- Job: floor and both ends of a tracked robot's hull; 200 a year.
- Datum: middle of the floor's underside; y toward the drive end, z up, mm.
- Side walls: inner faces at x ±130. End faces: y ±245. Deck: rests at z 195, M6 at (±85, ±232).
- Floor carries: tray, M4 at (±97, -89) and (±28, 10); charger, M4 at (46, -211) and (-66, -211); motor driver, M3 on 58 x 72 about (0, 58); battery strap, M4 at (±91, -140).
- End at y -245, as (x, z): C14 inlet 27.5 x 19.5 at (-82, 137.5), screws 40 apart; stop button, 21.5 cap, at (0, 84); switch and antenna, visible over x 41.5 to 88.5, z 126 to 152; M8 track-tension screws at (±119, 59.5), pulling 200 N each.
- Other end: M12 antenna at (0, 110).
- Splashes get in and must run out.

Floor and ends can be one strip, so I cut and bend them from a single 2 mm DC01 sheet. That leaves no seam across the floor, and every hole is cut in the flat.

A 10 mm bevel at the foot of each end replaces a square corner that would catch on kerbs. The tops turn inward as 26 mm flanges. The deck's screws at y ±232 fall in the middle of them, with 8 mm holes for weld nuts.

Tabs 20 mm long stand out 2 mm on each side, two from the floor and one from each end. They locate the side walls for welding. Floor holes are sized for self-clinching studs and standoffs, so the charger and boards can stand above any water. Four 6 mm drains near the corners let it out.

The button hole is 22.5 mm, 0.5 mm clear all round its cap. One 53 x 28 mm window shows both switch and antenna.

CAD program (CadQuery, mm):

```python
"""Hull pan. Floor, both end panels with a bevel at their foot, and their top flanges."""

import cadquery as cq

SIDES = {1: "right", -1: "left"}
SHEET = 2
BEND_R = 2
CLEAR = {3: 3.4, 4: 4.5, 6: 6.6, 8: 9, 10: 11}
BELT = 5
PITCH_R = 90
BLOCK_H = 7
AXLE_Z = PITCH_R + BELT / 2 + BLOCK_H
HULL_X, HULL_Y, FLOOR_Z, HULL_TOP, BEVEL = 132, 245, 40, 235, 10
FLANGE = 26
WALL_X, HULL_H = HULL_X - SHEET, HULL_TOP - FLOOR_Z
NUT_SEAT, M4_SEAT, M3_SEAT, STUD_SEAT = 8, 7.1, 4.2, 4  # holes for weld nuts and self-clinching parts
TAB_L = 20
TAB_Y = 150
TAB_Z = 210
DRAIN_D, DRAINS = 6, (224, 444)
INLET_X, INLET_Z, INLET_W, INLET_H, INLET_CORNER, INLET_SCREWS = -82, 177.5, 27.5, 19.5, 5, 40
BUTTON_Z = 124
BUTTON_HOLE = 22.5
WINDOW_X, WINDOW_Z, WINDOW_W, WINDOW_H = 67, 179, 53, 28
DRAW_X = 119
PANEL_PLAY = 0.5
PUCK_Z = 150
PUCK_THREAD = 12
DECK_SCREW_X = 85
DECK_SCREW_Y = 232
BATTERY_Y = -140
STUD_X = 91
TRAY_SCREWS = [(side * x, y) for x, y in ((97, -89), (28, 10)) for side in SIDES]  # no drive motor hangs over them, so a key reaches each from above
DRIVER_Y = 58
DRIVER_SCREWS = (58, 72)
CHARGER_X = -10
CHARGER_Y = -211
CHARGER_HOLES = 112
STUDS = [(side * STUD_X, BATTERY_Y) for side in SIDES]
CHARGER_EARS = [(CHARGER_X + side * CHARGER_HOLES / 2, CHARGER_Y) for side in SIDES]


def inlet_outline():
    """IEC 60320 C14 panel opening."""
    x, y = INLET_W / 2, INLET_H / 2
    corners = [(-x, -y), (x, -y), (x, y - INLET_CORNER), (x - INLET_CORNER, y), (INLET_CORNER - x, y), (-x, y - INLET_CORNER)]
    return [(INLET_X + i, INLET_Z + j) for i, j in corners]


def corners_of(x, y, pitches):
    return [(x + i * pitches[0] / 2, y + j * pitches[1] / 2) for i in (1, -1) for j in (1, -1)]


def panel_openings():
    """The end panel's openings, as x and height above the ground."""
    return (
        cq.Workplane("XZ", origin=(0, -HULL_Y, -FLOOR_Z))
        .moveTo(WINDOW_X, WINDOW_Z)
        .rect(WINDOW_W, WINDOW_H)
        .extrude(-SHEET)
        .edges("|Y")
        .fillet(1)
        .polyline(inlet_outline())
        .close()
        .extrude(-SHEET)
        .pushPoints([(INLET_X + side * INLET_SCREWS / 2, INLET_Z) for side in SIDES])
        .circle(M3_SEAT / 2)
        .extrude(-SHEET)
        .pushPoints([(0, BUTTON_Z)])
        .circle(BUTTON_HOLE / 2)
        .extrude(-SHEET)
        .pushPoints([(DRAW_X, AXLE_Z), (-DRAW_X, AXLE_Z)])
        .circle(CLEAR[8] / 2)
        .extrude(-SHEET)
    )


def floor_holes():
    return (
        cq.Workplane("XY")
        .pushPoints(TRAY_SCREWS + CHARGER_EARS)
        .circle(M4_SEAT / 2)
        .extrude(SHEET)
        .pushPoints(corners_of(0, DRIVER_Y, DRIVER_SCREWS))
        .circle(M3_SEAT / 2)
        .extrude(SHEET)
        .pushPoints(STUDS)
        .circle(STUD_SEAT / 2)
        .extrude(SHEET)
        .pushPoints(corners_of(0, 0, DRAINS))
        .circle(DRAIN_D / 2)
        .extrude(SHEET)
    )


half = [(HULL_Y - BEVEL, 0), (HULL_Y, BEVEL), (HULL_Y, HULL_H)]
section = [(-y, z) for y, z in half[::-1]] + half

outside = cq.Workplane("YZ").polyline(section).close().extrude(WALL_X, both=True).edges("|X").fillet(BEND_R + SHEET)
inside = (
    cq.Workplane("YZ")
    .polyline(section)
    .close()
    .offset2D(-SHEET)
    .extrude(WALL_X, both=True)
    .edges("|X")
    .fillet(BEND_R)
)
mouth = cq.Workplane("XY", origin=(0, 0, HULL_H)).box(2 * HULL_X, 2 * (HULL_Y - FLANGE), 4 * SHEET)

floor_tabs = (
    cq.Workplane("XY")
    .pushPoints([(0, end * TAB_Y) for end in SIDES])
    .box(2 * HULL_X, TAB_L, SHEET, centered=(True, True, False))
)
end_tabs = (
    cq.Workplane("XY")
    .pushPoints([(0, end * (HULL_Y - SHEET / 2), TAB_Z - FLOOR_Z) for end in SIDES])
    .box(2 * HULL_X, SHEET, TAB_L)
)
puck_hole = (
    cq.Workplane("XZ", origin=(0, HULL_Y, PUCK_Z - FLOOR_Z))
    .circle((PUCK_THREAD + PANEL_PLAY) / 2)
    .extrude(SHEET)
)
deck_holes = (
    cq.Workplane("XY", origin=(0, 0, HULL_H))
    .rarray(2 * DECK_SCREW_X, 2 * DECK_SCREW_Y, 2, 2)
    .circle(NUT_SEAT / 2)
    .extrude(-SHEET)
)

result = (
    outside.cut(inside)
    .cut(mouth)
    .union(floor_tabs)
    .union(end_tabs)
    .cut(panel_openings())
    .cut(puck_hole)
    .cut(deck_holes)
    .cut(floor_holes())
)
```
